Six oil lines have to cross an endlessly turning joint under an excavator. This is the inner half of the swivel, and it turns with the tool coupler.

- Datum: the coupler's top face, z up. The coupler's roof is 26 mm thick and can be bored through; hoses screw in from below, six times G 1/4.
- The gear wheel above the face leaves a bore of 116 mm.
- The outer sleeve stands from z 12.5 up. It has oil rings at z 27.75 and every 15.5 mm above, and bought glide seals for a 60 mm shaft between them. An inner ledge at z 121 serves to keep it from lifting.
- The rotor of a slip ring sits on top, at z 128, with a 10 mm spigot glued 10 mm deep into this part; its wires go down the middle.
- 25 MPa; up to 35 l/min in two ways.
- The seals must last, and be renewable.

The seals rub on this part, so I make it of C45, turned, with the running face induction-hardened and ground to 59.95 mm.

A flange 12 mm thick fills the wheel's bore and takes four M8 screws from below. Under it, a 72 mm boss centres the spool in the coupler and reaches through the 26 mm roof, so the hose ends come out below it.

The six ports lie on a radius of 24 mm. From each, an 8.5 mm way rises to its own oil ring and leaves through a 6 mm cross-hole. At 35 l/min that hole sees about 20 m/s, which I accept over so short a way. The cross-holes are countersunk to 8 mm, so that they don't cut the seals as the sleeve slides on. Every seal also passes the circlip groove, whose edges would cut it if they were left sharp, so I round both to 0.3 mm and have them polished. That leaves the circlip 1.2 mm of the groove's 1.5 mm wall to bear on, which is enough, as the oil doesn't lift the sleeve.

A 10 mm bore takes the wires. A groove near the top holds a circlip over the sleeve's ledge, so the sleeve comes off for resealing.

CAD program (OpenSCAD, mm):

```openscad
// Swivel spool, z up. The program's z 0 lies 181 above the coupler's top face, the brief's datum.

$fn = 192;
eps = 0.01;

SLIP = 0.05;  // off a pin, for a sliding fit
LEAD_IN = 1;
GROOVE_EDGE_R = 0.3;  // polished: the sleeve's seals slide over the circlip groove
OILWAY = 6;
G14 = 13.16;
PIPE_PITCH = 1.337;
TAP_DRILL = 11.8;
STUD_L = 12;
WHEEL_BORE = 116;
COUPLER_TOP = -181;
SPOOL_D = 60;
SPOOL_FLANGE_T = 12;
SPOOL_TOP = -53;
SPOOL_WAY_D = 8.5;
SPOOL_WAY_R = 22.5;
SPOOL_SCREW_R = 46;
// the boss centres the spool, and brings its ports out under the coupler's roof
SPOOL_BOSS_D = 72;
SPOOL_BOTTOM = -207;
SPOOL_PORT_R = 24;
SPOOL_WAY_FROM = -191;
CHANNELS = 6;
CHANNEL_PITCH = 15.5;
FIRST_SEAL_Z = -161;
SLEEVE_LEDGE = -60;

OIL_RINGS = [for (k = [0 : CHANNELS - 1]) FIRST_SEAL_Z + (k + 0.5) * CHANNEL_PITCH];
SPOOL_ANGLES = [for (k = [0, 1, 4, 5, 2, 3]) 360 / CHANNELS * k];  // two ways each for gripper, tool and lock
CIRCLIP_Z = SLEEVE_LEDGE + 0.2;
CIRCLIP_W = 2.15;
BORE_D = 10;

function arc(x, y, r, from, to, steps = 8) =
    [for (i = [0 : steps]) let (a = from + (to - from) * i / steps) [x + r * cos(a), y + r * sin(a)]];

module spool_blank() {
    r = (SPOOL_D - SLIP) / 2;
    flange_r = WHEEL_BORE / 2 - SLIP;
    flange_top = COUPLER_TOP + SPOOL_FLANGE_T;
    boss_r = (SPOOL_BOSS_D - SLIP) / 2;
    groove_r = (SPOOL_D - 3) / 2;
    groove_top = CIRCLIP_Z + CIRCLIP_W;

    rotate_extrude()
        polygon(concat(
            [
                [BORE_D / 2, SPOOL_BOTTOM],
                [boss_r - LEAD_IN, SPOOL_BOTTOM],
                [boss_r, SPOOL_BOTTOM + LEAD_IN],
                [boss_r, COUPLER_TOP],
                [flange_r, COUPLER_TOP],
                [flange_r, flange_top - LEAD_IN],
                [flange_r - LEAD_IN, flange_top],
                [r, flange_top]
            ],
            // both edges of the groove
            arc(r - GROOVE_EDGE_R, CIRCLIP_Z - GROOVE_EDGE_R, GROOVE_EDGE_R, 90 - 90, 90),
            [[groove_r, CIRCLIP_Z], [groove_r, groove_top]],
            arc(r - GROOVE_EDGE_R, groove_top + GROOVE_EDGE_R, GROOVE_EDGE_R, -90, 0),
            [
                [r, SPOOL_TOP - LEAD_IN],
                [r - LEAD_IN, SPOOL_TOP],
                [BORE_D / 2, SPOOL_TOP]
            ]
        ));
}

// a tapped port, with its drill running on past the thread
module port() {
    depth = STUD_L + 2;
    translate([0, 0, -eps]) {
        cylinder(d = G14, h = depth + eps);
        cylinder(d = TAP_DRILL, h = depth + 2 * PIPE_PITCH + eps);
    }
}

module oilway(sink = 8) {
    cylinder(d = OILWAY, h = SPOOL_D / 2 - SPOOL_WAY_R);
    cylinder(r1 = sink / 2, r2 = 0, h = sink / 2);  // no edge to cut the seals
}

module spool_holes() {
    for (k = [0 : CHANNELS - 1])
        rotate([0, 0, SPOOL_ANGLES[k]]) {
            translate([SPOOL_PORT_R, 0, SPOOL_BOTTOM])
                port();
            // from the floor of each port
            translate([SPOOL_WAY_R, 0, SPOOL_WAY_FROM])
                cylinder(d = SPOOL_WAY_D, h = OIL_RINGS[k] + 3 - SPOOL_WAY_FROM);
            translate([SPOOL_D / 2, 0, OIL_RINGS[k]])
                rotate([0, -90, 0])
                    oilway();
        }

    for (a = [45, 135, 225, 315])
        rotate([0, 0, a])
            translate([SPOOL_SCREW_R, 0, COUPLER_TOP - eps])
                cylinder(d = 8, h = SPOOL_FLANGE_T + 2 * eps);
}

difference() {
    spool_blank();
    spool_holes();
}
```
